Four identical weights make a pool cleaner sink, two stacked on each side of its keel, and each should weigh at least 25 g. Each pair hangs on two 4 mm pins, set 17 mm either side of the centre, in an oval pocket 50 by 29 mm and 11.8 mm deep whose long axis is the line of the pins; snap legs pass through the centre inside a 12.5 mm square turned 45° to that line. The pocket floods with chlorinated water, the weights stay in for the product's life, and 120,000 are needed a year.

The pocket is small, so the weight has to be dense. Lead would be heaviest but is toxic, and steel would rust once its coating was chipped. Zinc, at 6.6 g/cm³, die casts to shape, which suits 120,000 a year. The castings are tumbled and powder coated against the water.

The plate is an oval of 49.2 by 28.2 mm and 5.5 mm thick. Two make 11 mm, which leaves 0.8 mm of the depth for coating and scatter. A 13.6 mm square hole with rounded corners clears the snap legs, and two 4.8 mm holes fit loosely on the pins.

That leaves a mean area of about 840 mm², so 840 × 5.5 × 0.0066 = 30 g. The rim tapers by 0.3 mm and the holes by 3°, so the casting leaves a plain two-plate die.

The part in CadQuery (millimetres):

```python
"""Ballast plate."""

import cadquery as cq

OVAL_A = 26
OVAL_B = 15.5
PLATE_T = 5.5
PIN_D = 4
PIN_AT = 17
CATCH_HOLE = 11

# Four die-cast zinc plates weight the keel, with a hole for the covers' legs
plate = (
    cq.Workplane("XY")
    .ellipse(OVAL_A - 1.4, OVAL_B - 1.4)
    .workplane(offset=PLATE_T)
    .ellipse(OVAL_A - 1.4 - 0.3, OVAL_B - 1.4 - 0.3)
    .loft()
)

catch = (
    cq.Sketch()
    .rect(CATCH_HOLE + 2.6, CATCH_HOLE + 2.6, angle=45)
    .vertices()
    .fillet(2)
)
catch_hole = cq.Workplane("XY").placeSketch(catch).extrude(PLATE_T + 1, taper=-3)
pin_holes = (
    cq.Workplane("XY")
    .pushPoints([(-PIN_AT, 0), (PIN_AT, 0)])
    .circle(PIN_D / 2 + 0.4)
    .extrude(PLATE_T + 1, taper=-3)
)

result = plate.cut(catch_hole).cut(pin_holes)
```
